We need the spacer that holds the two lower floors of a small indoor delivery robot apart. The lower floor is a 4 mm steel plate with its top 27 mm above the ground. The upper is a 6 mm aluminium plate with its underside at 150 mm. Both have a 9 mm hole on the post's axis, reached from outside the pair. Wheels and casters turn close by, so stay within 30 mm diameter.

In normal running the post only carries a share of the battery and the lower plate. The worst case is the robot grounding right under one post with its full 210 kg, 2,060 N. The place is dry and indoors. Four go into each robot, 6,000 a year.

The gap between the plates is 150 - 27 = 123 mm, and that is the post's length. The 9 mm holes suit M8, so each end is tapped M8, 16 mm deep. An M8 x 16 screw then engages 12 mm through the steel plate and 10 mm through the aluminium one.

A diameter of 16 leaves a 4 mm wall round the thread. There the section is 151 mm², and 2,060 N gives 14 MPa, so strength is no concern. The shoulder round the hole is what matters, and 16 mm leaves 3 mm of flat all round it inside the chamfer.

A plain round piece with two tapped ends is lathe work. At 6,000 a year I take free-cutting steel bar, already bright to size, so only the ends are worked. The edges get 0.5 mm chamfers. Zinc plating keeps rust off.

CAD program (CadQuery, mm):

```python
"""Frame post. It stands on z = 0, the top of the lower plate, 27 mm above the ground."""

import cadquery as cq

BOTTOM_Z, BOTTOM_T = 23, 4
MIDDLE_Z = 150
FLOOR = BOTTOM_Z + BOTTOM_T
FRAME_POST_D = 16
POST_THREAD, POST_THREAD_DEPTH = 8, 16
PITCH = {3: 0.5, 4: 0.7, 5: 0.8, 6: 1, 8: 1.25}
TAP_DRILL = {3: 2.5, 4: 3.3, 5: 4.2, 6: 5, 8: 6.8}


def tapped(body, face, m, depth):
    """Blind tapped holes, drilled three pitches deeper."""
    return body.faces(face).workplane().cboreHole(TAP_DRILL[m], m, depth, depth + 3 * PITCH[m])


FRAME_POST_SIZE = (FRAME_POST_D, MIDDLE_Z - FLOOR, POST_THREAD, POST_THREAD)


def post(d, length, below, above):
    part = cq.Workplane("XY").circle(d / 2).extrude(length).edges("%CIRCLE").chamfer(0.5)
    part = tapped(part, ">Z", above, POST_THREAD_DEPTH)
    return tapped(part, "<Z", below, POST_THREAD_DEPTH)


def make_frame_post():
    return post(*FRAME_POST_SIZE)


result = make_frame_post()
```
